- At each end of a generator's core, the coils leave their slots in two layers, one outside the other. This part keeps the layers apart all the way round.
- Datum: core axis, and z = 0 on the core's end face, pointing away from the core.
- The slots' paper liners end at z = 4.
- The outer layer reaches radius 74 and the inner one radius 52; they part near radius 63.
- Each coil passes from one layer to the other above z = 15.3, so nothing may stand in its way there.
- Between the layers: up to 1,220 V peak, at runaway speed.
- 115 °C; pressed with the coils, then varnished and baked.
- Two a machine, 3,000 a year.

The layers meet along a cylinder, so the barrier is a hoop: a straight strip of 0.25 mm aramid paper, die cut and curled to 126 mm inside. As a curled strip it needs no tube, and it can give a little when the coils are pressed. The varnish fixes it afterwards.

The strip is 407 mm long, so that its ends overlap by about 10 mm and still do so after pressing: the hoop would have to grow by over 3 mm in diameter before they parted. A strip of 396.5 mm would stop 0.11 mm short of closing, which would leave an open slit between the layers. The overlapping end is tucked inside the hoop. Outside, wires of 0.67 mm cross from coil to coil in a gap of 0.7 mm, which has no room for a second layer of paper.

It stands on the ends of the slot liners, at z = 4, and is 11.25 mm wide. Its upper edge therefore ends at z = 15.25, just where the coils begin to cross from one layer to the other. A wider hoop would be crushed under them, and a narrower one would leave the layers touching below the crossing.

CAD program (CadQuery, mm):

```python
"""Inner phase separator. Here z = 0 is its edge on the slot liners, 4 mm out from the core's end face."""

import math
import cadquery as cq

PAPER_T, LINER_CUFF = 0.25, 4
HEAD_SLOPE = 31.5
FOLD_Z = 14.9
INNER_SEPARATOR_D, SEPARATOR_CURL = 126, 369.5  # a paper hoop on the liners' ends, between the layers; what goes beyond 360 degrees laps inside its start
LAP_STEP, LAP_PLAY = 2, 0.05  # degrees in which the strip steps inward before the lap; film of varnish in the lap
FOLD_R = 0.5
FOLD_TOP = FOLD_Z + (FOLD_R + PAPER_T / 2) * math.tan(math.radians(90 - HEAD_SLOPE) / 2)
SEPARATOR_W = round(FOLD_TOP - LINER_CUFF, 2)


def polar(r, angle):
    return r * math.cos(math.radians(angle)), r * math.sin(math.radians(angle))


inside = INNER_SEPARATOR_D / 2
outside = inside + PAPER_T
lap_outside = inside - LAP_PLAY
lap_inside = lap_outside - PAPER_T
step, lap_middle = 360 - LAP_STEP, (360 + SEPARATOR_CURL) / 2

# The strip's edge: along its outside to the tucked end, and back along its inside
strip = (
    cq.Workplane("XY")
    .moveTo(*polar(outside, 0))
    .threePointArc(polar(outside, step / 2), polar(outside, step))
    .lineTo(*polar(lap_outside, 360))
    .threePointArc(polar(lap_outside, lap_middle), polar(lap_outside, SEPARATOR_CURL))
    .lineTo(*polar(lap_inside, SEPARATOR_CURL))
    .threePointArc(polar(lap_inside, lap_middle), polar(lap_inside, 360))
    .lineTo(*polar(inside, step))
    .threePointArc(polar(inside, step / 2), polar(inside, 0))
    .close()
    .extrude(SEPARATOR_W)
)

result = strip
```
